This is the first gear of a toy's wheel drive and sits on the motor's shaft. Take the motor's front face as datum. The shaft is steel, 2.00 mm, ends 9.4 mm out and has a knurl 2.18 mm across.

It drives a moulded gear of 28 teeth, module 0.5, 20 degrees, profile shift -0.3, whose axis is 9.25 mm away and whose teeth lie from 5.5 to 8.5 mm. A thin encoder disc is pressed on the same shaft ahead of it. The disc's outer face must end up at 4.35 mm without a gauge. The gearbox wall is at 10.8 mm.

The motor gives at most 2.9 mN m, reverses constantly and can reach 13,000 rpm. The gearbox is closed and lightly greased. We need 200,000 a year.

The centre distance of 9.25 mm at module 0.5 makes 37 teeth in all, so this gear has 9. So few teeth would be badly undercut, so I shift the profile by +0.3, which also balances the mating gear's -0.3. The tips are shortened a little, and each tooth is 0.04 mm thinner for backlash.

Acetal, injection moulded, suits the small tooth force: 2.9 mN m at 2.25 mm is 1.3 N. The bore is 1.98 mm, a press fit that the knurl bites into, with a lead-in at its mouth. It is blind and 5.05 mm deep. When the shaft's end meets its floor, the gear's inner face stands at 4.35 mm and has pushed the disc to its place. The closed end, 0.85 mm thick, also gives a central place for the gate, which helps the gear to stay round. At 5.9 mm long, it ends 0.55 mm short of the wall.

The model, in CadQuery:

```python
"""Pinion. Pressed on until the shaft's end meets the floor of its bore; it pushes the encoder disc to its place ahead of it.
z = 0 is the gear's inner face, 4.35 mm out from the motor's front face; z points away from the motor."""

import math
import cadquery as cq

PRESS = 0.02  # on the diameter of a steel shaft or pin in plastic
LEAD_IN = 0.3  # chamfer at the mouth of a bore or seat, and at a shaft's end
MODULE = 0.5
PINION_TEETH = 9
SHIFT = 0.3
BACKLASH = 0.08
ENCODER_X = 3.9
ENCODER_T = 0.9
PINION_X, PINION_L = ENCODER_X + ENCODER_T / 2, 5.9
MOTOR_SHAFT_D = 2
MOTOR_SHAFT_L = 9.4


def polar(radius, degrees):
    return radius * math.cos(math.radians(degrees)), radius * math.sin(math.radians(degrees))


def teeth(count, shift):
    """An involute spur gear's outline, 20 degrees, with a tooth on +x."""
    pitch, angle = MODULE * count / 2, math.radians(20)
    base, root, tip = pitch * math.cos(angle), pitch + MODULE * (shift - 1.25), pitch + MODULE * (shift + (0.85 if shift > 0 else 1))

    def half(r):
        lean = math.acos(min(base / r, 1))
        width = (MODULE * (math.pi / 2 + 2 * shift * math.tan(angle)) - BACKLASH / 2) / (2 * pitch)
        return math.degrees(width + math.tan(angle) - angle - math.tan(lean) + lean)

    middle = (base + tip) / 2
    outline = cq.Workplane("XY").moveTo(*polar(root, -half(base)))
    for k in range(count):
        at = 360 * k / count
        if k > 0:
            outline = outline.lineTo(*polar(root, at - half(base)))
        outline = (
            outline.lineTo(*polar(base, at - half(base)))
            .threePointArc(polar(middle, at - half(middle)), polar(tip, at - half(tip)))
            .lineTo(*polar(tip, at + half(tip)))
            .threePointArc(polar(middle, at + half(middle)), polar(base, at + half(base)))
            .lineTo(*polar(root, at + half(base)))
        )
    return outline.close()


def bore(d, depth):
    """A bore along z from z = 0, with a lead-in where it starts."""
    r = d / 2
    return (
        cq.Workplane("XZ")
        .polyline([(0, 0), (r + LEAD_IN, 0), (r, LEAD_IN), (r, depth), (0, depth)])
        .close()
        .revolve(360, (0, 0, 0), (0, 1, 0))
    )


pinion = teeth(PINION_TEETH, SHIFT).extrude(PINION_L)
pinion = pinion.cut(bore(MOTOR_SHAFT_D - PRESS, MOTOR_SHAFT_L - PINION_X))

result = pinion
```
